- The fixed lower plate of a microscope's stage; the upper plate slides on it fore and aft by 25 mm.
- Datum: optical axis x = y = 0, user at +x; z = 0 on the bracket's shelf.
- Shelf: 40 mm wide, reaching forward to x -28. Two M4 screws come up through it at x -36, y ±14.
- Upper plate's channel: roof at z 6, 80 mm wide there, narrowing downward with 30° flanks. A gib takes 2.8 mm of the width on the +y side.
- Condenser: 37 mm across, rises through the bed on the axis.
- Drive rack under the bed: M3 screws at x -30 and 40, y 30.8.
- An M3 stop pin at x 52, y 22 must stand 3 mm above the top.
- Load: a 10 N hand up to x 82.
- 20,000 a year.

The upper plate's channel wraps round this piece, so the bed is a dovetail tongue, wider at the top. Die casting in A380 gives the plate, its opening and its boss together. The top and both flanks are then milled, and the rest is painted black.

It is 6 mm thick and 115.5 mm long. The +y flank is set back 2.8 mm for the gib, which takes up the play. A 0.6 mm upright land blunts the upper edges.

The opening is at least 40 mm across and clears the condenser by 1.5 mm a side. That makes the section at the axis the weakest, with about 33 mm of metal left. The hand's 10 N at 82 mm gives 820 / (33 x 36 / 6) = 4 MPa there.

A boss 2.5 mm deep under the front gives the stop pin's thread 8.5 mm of length. A pocket in the top beside the pin keeps that thicker spot from becoming a lump.

CAD program (OpenSCAD, mm):

```openscad
// Stage bed. The bracket's shelf, z = 0 in the brief, lies at z = 132 here; x and y are the same.

$fn = 96;
eps = 0.01;

STOCK = 0.4;
GIB_ROOM = 2.8;
WAY_ANGLE = 30;
STAGE_BACK = -59;
STAGE_FRONT = 57;
BED_LOW = 132;
BED_TOP = 138;
BED_HALF = 40;
BED_HOLE = 40;
FORE_STOP = [52, 22];
STAGE_SCREWS = [[-36, -14], [-36, 14]];
FORE_RACK_SCREWS = [-30, 40];
FORE_RACK_Y = 30.8;

land = BED_TOP - 0.6;
top = BED_TOP + STOCK;

function slope(angle) = tan(angle);

function bed_half(z) = BED_HALF - (BED_TOP - z) * slope(WAY_ANGLE);

function bed_side(less) =
    [for (z = [BED_LOW, land, BED_TOP]) [bed_half(min(z, land)) - less, z]];

// A rectangle with rounded corners, hulled from a round child at each corner.
module oblong(x0, x1, y0, y1, r) {
    hull()
        for (x = [x0 + r, x1 - r], y = [y0 + r, y1 - r])
            translate([x, y, 0]) children();
}

module bed() {
    near = bed_side(0);
    far = bed_side(GIB_ROOM);
    rotate([90, 0, 90])
        linear_extrude(140, center = true)
            polygon(concat(far, [for (i = [2:-1:0]) [-near[i][0], near[i][1]]]));
}

// The ends lean inward toward the underside
module ends() {
    low = BED_LOW - 1;
    inset = (top - low) * slope(2);
    rotate([90, 0, 0])
        linear_extrude(100, center = true)
            polygon([
                [STAGE_BACK + 0.5, top],
                [STAGE_FRONT, top],
                [STAGE_FRONT - inset, low],
                [STAGE_BACK + 0.5 + inset, low]
            ]);
}

module boss() {
    r = 2;
    depth = 2.5;
    translate([0, 0, BED_LOW - depth])
        oblong(34, STAGE_FRONT - 0.3, 12.5, 27, r)
            cylinder(h = depth + eps, r1 = r - depth * slope(3), r2 = r + eps * slope(3));
}

// The cored hole narrows toward the underside
module core() {
    r = (BED_HOLE + 1) / 2;
    h = top - BED_LOW + 1;
    translate([0, 0, BED_LOW - 1])
        cylinder(h = h, r1 = r - h * slope(4), r2 = r, $fn = 240);
}

// A cored pocket with rounded floor edges
module pocket() {
    r = 2;
    depth = 5;
    draft = 5;
    fillet = 0.8;
    floor_r = r - depth * slope(draft);
    fillet_x = floor_r + fillet * slope(draft) - fillet / cos(draft);
    steps = 16;
    translate([0, 0, top - depth])
        oblong(35, 48.5, 14.5, 25, r)
            rotate_extrude()
                polygon(concat(
                    [[0, depth], [0, 0]],
                    [for (i = [0:steps])
                        let (a = -90 + i * (90 - draft) / steps)
                        [fillet_x + fillet * cos(a), fillet + fillet * sin(a)]],
                    [[r, depth]]
                ));
}

module holes(points, d) {
    for (p = points)
        translate([p[0], p[1], BED_LOW - 3])
            cylinder(h = 11, d = d);
}

difference() {
    union() {
        intersection() {
            bed();
            ends();
        }
        boss();
    }
    core();
    pocket();

    // Tapped holes, M4 and M3, all the way through
    holes(STAGE_SCREWS, 4);
    holes(concat([for (x = FORE_RACK_SCREWS) [x, FORE_RACK_Y]], [FORE_STOP]), 3);
}
```
